Behind the door of an outdoor charger cabinet, this part joins the body to the rain lip on which the door seals. x counts from the cabinet's middle, heights from the body's lower edge.

- Body: 474 x 644 mm outside, corner radii 32 mm, walls 1.5 mm thick, ending on this part's rear.
- Rain lip: 427 x 597 mm outside, 1.5 mm thick, outer radii 20 mm, centred, standing on the front.
- Reinforcing angles, 22 mm wide, lie on the rear along the walls, behind hinges and lock.
- All switchgear is fitted through the lip.
- A door switch with an M12 neck points forward at x = 175 mm, 605 mm up. Its nut is 16 mm across flats. It must stay dry.
- The door's foam presses the lip with 0.25 N/mm. A person leaning with 300 N adds 0.5 N/mm along one long side.
- -25 to 50 °C; 2,000 a year.

A flat ring is enough here, since lip and walls stiffen it once they are welded on. I laser-cut it from 1.5 mm steel and coat it with the body.

The opening is 424 x 594 mm, flush with the lip's inside, so the border leaves no ledge in the way of the switchgear. The border is then 25 mm wide. Less the wall, 23.5 mm remain on the rear for the 22 mm angles.

The lip presses on this border about 23 mm from the wall. Per millimetre of length that bends it with 0.75 x 23 = 17 N mm, and 17 / 0.375 gives 46 MPa, which soft sheet steel bears.

The switch must stand inside the lip to stay dry, and there the opening leaves no metal. A tab 28 mm wide therefore hangs 32 mm down from the upper border, with a 12.3 mm hole for the switch's neck. Cut in one piece with the ring, it needs no bracket.

The part in CadQuery (millimetres):

```python
"""Front frame. z = 0 is the door's lower edge, 3 mm below the body's."""

import cadquery as cq

T = 1.5  # cabinet sheet
CAB_W = 480
CAB_H = 650
CAB_R = 35
MID = CAB_H / 2
INSET = 3  # the door stands proud of the shell all round
SHELL_W, SHELL_H, SHELL_R = CAB_W - 2 * INSET, CAB_H - 2 * INSET, CAB_R - INSET
LIP_W = 427
LIP_H = 597
LIP_R = 20
SWITCH_AT = (175, 608)


def rounded_plate(at, width, height, radius):
    return (
        cq.Workplane("XZ")
        .center(*at)
        .rect(width, height)
        .extrude(-T)
        .edges("|Y")
        .fillet(radius)
    )


frame = (
    rounded_plate((0, MID), SHELL_W, SHELL_H, SHELL_R)
    .cut(rounded_plate((0, MID), LIP_W - 2 * T, LIP_H - 2 * T, LIP_R - T))
    .union(rounded_plate(SWITCH_AT, 28, 36, 4))
    .cut(cq.Workplane("XZ").center(*SWITCH_AT).circle(6.15).extrude(-T))
)

result = frame
```
